One of three phases of a delta-connected drone motor goes on a core with eighteen teeth 20° apart, on every third tooth from 20° clockwise of the lead outlet, seen from the propeller. Each coated tooth is 2.1 mm wide, free from radius 11 to 19 mm and 15.3 mm high, of which 0.15 mm at each end is coat; coated slot mouths are 1.4 mm, and neighbouring phases share the slots.

From the core's underside the rotor's ceiling is 20.1 mm up. The core rests on the base's column, 10.4 mm in radius there. Round it the base is 2.7 mm down, 4.1 mm beyond radius 15.3 mm, and 7.3 mm in a 14.4 mm wide channel to the outlet that cuts into the column and starts 8.8 mm out. Both ends finish in shared 2.2 mm ferrules, 5.2 mm down, 15.4 to 19 mm out and 4 mm either side of the outlet's centreline. Each tooth carries 0.043 mWb from 12 pole pairs, for 400 rpm/V. Line current is 12 A lasting, at up to 130 °C. 3,000 a year.

The speed constant sets the turns. Six coils of eight make 48, and 48 × 0.043 mWb × 12 gives 0.0248 V per rad/s, about 385 rpm/V. Seven turns a coil would give 440.

The wire is 1 mm enamelled copper. In delta a phase sees up to two thirds of the line current, so 8 A or 10 A/mm². It passes the 1.4 mm slot mouth.

Most of each coil lies in one layer along the tooth. The last turns climb into a second layer near the tip, where the slot is widest, and their ends drop lowest where the base is deepest.

All six coils are one wire wound in place, so there are no joints between coils. Jumpers between coils run 2.75 mm above the core, well under the rotor's ceiling. Both ends come down to the ferrules, one of them passing close to the column to keep clear of the other phases' ends.

The part in build123d (millimetres):

```python
"""Phase A winding."""

import math
from build123d import *

SHEET, SHEETS = 0.2, 75  # thin strip for 1780 Hz, with its self-bonding varnish
STACK_H = SHEET * SHEETS  # gauged in the bonding press to +-0.1: a sheet is added or left out
SLOTS = 18
SLOT_ANGLE = 360 / SLOTS
TOOTH_W = 1.8
COAT = 0.15
WIRE_D, TURNS, WIRE_PITCH = 1, 8, 1.08  # two layers, which fill 42% of a slot
COIL_START = 11.6  # the first turn, along the tooth
COIL_HALF = TOOTH_W / 2 + COAT + WIRE_PITCH / 2  # the first layer's middle, beside the tooth
OUTER_HALF = COIL_HALF + WIRE_PITCH * math.sin(math.radians(60))  # the second layer lies in the first one's grooves, where the slot is wide
CLIMB = (18.4, 2.3)  # where the wire climbs into the second layer, behind the shoe
OUTER_LEGS = [CLIMB, (COIL_START + 5.5 * WIRE_PITCH, -OUTER_HALF), (COIL_START + 5 * WIRE_PITCH, OUTER_HALF)]
OUTER_LIFT = 0.4  # its end turns cross over those of the first layer
WIRE_BEND = 1.25
JUMPER_H, JUMPER_RADIUS = 2.75, 14  # coil to coil, above the stack
GATHER_X = 13.4  # under the stack, two ends come together for each splice
CROSSING_X = 10.1  # the end of phase A passes behind the other ends
STACK_Z = 9.3
LEAD_H = 4.1
LEAD_PITCH = 4
SPLICE_BORE = 2.2
SPLICE_L = 3.6
SPLICE_X = 15.4


def polar(radius, angle, z=0):
    return Vector(radius, 0, z).rotate(Axis.Z, angle)


def splice_start(lead):
    """The inner end of the splice of lead 0, 1 or 2. Its height, like STACK_Z, is from the base's mounting face; the winding's z = 0 is the core's underside."""
    return Vector(SPLICE_X, (lead - 1) * LEAD_PITCH, LEAD_H)


def winding_path(phase):
    """The wire of phase 0, 1 or 2: from its own splice round six teeth to the splice of the phase before it, which closes the delta."""
    def at(spot, z):
        return Vector(spot.X, spot.Y, z)

    def turn_height(k):
        """Where leg k of a coil ends: odd legs run up, even ones down."""
        lift = OUTER_LIFT if len(first_layer) - 1 <= k < len(coil) - 1 else 0
        return STACK_H + lift if k % 2 else -lift

    first_layer = [(COIL_START + k * WIRE_PITCH / 2, COIL_HALF if k % 2 else -COIL_HALF) for k in range(2 * TURNS - len(OUTER_LEGS))]
    coil = first_layer + OUTER_LEGS
    teeth = [(phase - 1 + 3 * k) * SLOT_ANGLE for k in range(SLOTS // 3)]
    legs = [(tooth, k, Vector(leg).rotate(Axis.Z, tooth)) for tooth in teeth for k, leg in enumerate(coil)]
    legs = legs[1:] + legs[:1]  # the wire comes all the way round, and goes down beside its first tooth
    first, last = legs[0][2], legs[-1][2]
    own, other = splice_start(phase), splice_start((phase - 1) % 3)
    low, high = (LEAD_H - STACK_Z + side * (SPLICE_BORE - WIRE_D) / 2 for side in (-1, 1))
    jumper, splice_end = STACK_H + JUMPER_H, SPLICE_X + SPLICE_L
    with BuildLine() as wire:
        FilletPolyline((splice_end, own.Y, high), (GATHER_X, own.Y, high), at(first, high), at(first, 0), radius=WIRE_BEND)
        for (tooth, k, here), (next_tooth, _, there) in zip(legs, legs[1:]):
            start, end = turn_height(k - 1), turn_height(k)
            Line(at(here, start), at(here, end))
            if tooth == next_tooth:
                TangentArc(at(here, end), at(there, end), tangent=(0, 0, end - start))
            else:
                knee = polar(JUMPER_RADIUS, tooth + 1.5 * SLOT_ANGLE, jumper)
                FilletPolyline(at(here, end), at(here, jumper), knee, at(there, jumper), at(there, end), radius=WIRE_BEND)
        FilletPolyline(at(last, STACK_H), at(last, low), (GATHER_X if phase else CROSSING_X, other.Y, low), (splice_end, other.Y, low), radius=WIRE_BEND)
    return wire.wire()


phase = 0

path = winding_path(phase)
with BuildPart() as winding:
    with BuildSketch(Plane(path @ 0, z_dir=path % 0)):
        Circle(WIRE_D / 2)
    sweep(path=path, clean=False)

result = winding.part
```
